Two small thrusters of a satellite fire upward from above its roof. Each needs a mount on the side wall. Datum: the wall's top edge; heights are from there.

- Wall: two M6 inserts on a vertical line, 22 and 66 mm below the edge. Washers hold the mount 2 mm off the wall, over a blanket. The roof also has a 2 mm blanket, which must not be cut.
- Thruster: a 59.9 mm cylinder, 115 mm long, then its nozzle. Its base stands 62 mm above the edge, and its axis 2 mm outside the wall's face.
- A 6.35 mm inlet tube leaves it square, 18 mm above its base, toward the roof, and ends 88 mm from its axis. It is welded there and needs 40 mm free.
- Opposite the tube are two M6 threads, 22 and 50 mm above the base.
- Thrust 0.9 N; thruster 0.45 kg; 10 g at launch.
- 4 a year.

Loads are small, so access decides the shape: the thruster must go in with its inlet tube already on. I turn the post from 6061-T6 bar, 86.9 mm across and 250 mm long, and finish it on the mill.

The lowest 90 mm is cut to a half round. Its flat bears on the wall's washers, and the step comes level with the top of the roof blanket. Two 6.6 mm holes are counterbored to leave 30 mm under the screw heads.

From the top a 60 mm bore runs 100 mm down, and the thruster stands on its floor. An 18 mm slot, open at the top, lets the inlet tube slide down on the roof side. The tube's end then stands 45 mm clear of the post for welding.

On the far side two screws reach the thruster's threads. Spot faces leave 8 mm of wall under them. The rim tapers to 68 mm.

The model, in CadQuery:

```python
"""Thruster post. z = 0 is its lower end, 88 mm below the wall's top edge; +x points toward the wall and the roof."""

import cadquery as cq

POST_D = 88.9
POST_LENGTH = 250
POST_LAP = 90
POST_SCREWS = (22, 66)
POST_BORE = 60
POST_BORE_DEPTH = 100
POST_SLOT = 18
POST_SET_SCREWS = (22, 50)
POST_SPOT_FACE = 38
INLET_Z = 18
CLEAR = {3: 3.4, 4: 4.5, 5: 5.5, 6: 6.6, 8: 9, 12: 13.5, 20: 21}


def drill(x, heights, d):
    """Drills of diameter d that run from x toward -x at the given heights."""
    return cq.Workplane("YZ", origin=(x, 0, 0)).pushPoints([(0, z) for z in heights]).circle(d / 2).extrude(-POST_D)


radius = (POST_D - 2) / 2
bore_floor = POST_LENGTH - POST_BORE_DEPTH
set_screws = [bore_floor + z for z in POST_SET_SCREWS]

post = (
    cq.Workplane("XZ")
    .polyline([
        (0, 0),
        (radius - 6, 0),
        (radius, 6),
        (radius, POST_LENGTH - 40),
        (POST_BORE / 2 + 4, POST_LENGTH),
        (POST_BORE / 2 + 0.5, POST_LENGTH),
        (POST_BORE / 2, POST_LENGTH - 0.5),
        (POST_BORE / 2, bore_floor),
        (0, bore_floor),
    ])
    .close()
    .revolve(360, (0, 0, 0), (0, 1, 0))
)
post = post.cut(cq.Workplane("XY").box(POST_D, POST_D, POST_LAP, centered=(False, True, False)))
post = post.cut(drill(0, POST_SCREWS, CLEAR[6])).cut(drill(-30, POST_SCREWS, 11))
post = post.cut(
    cq.Workplane("YZ", origin=(0, 0, POST_LENGTH))
    .slot2D(2 * (POST_BORE_DEPTH - INLET_Z) + POST_SLOT, POST_SLOT, 90)
    .extrude(POST_D)
)
post = post.cut(drill(0, set_screws, CLEAR[6])).cut(drill(-POST_SPOT_FACE, set_screws, 11))

result = post
```
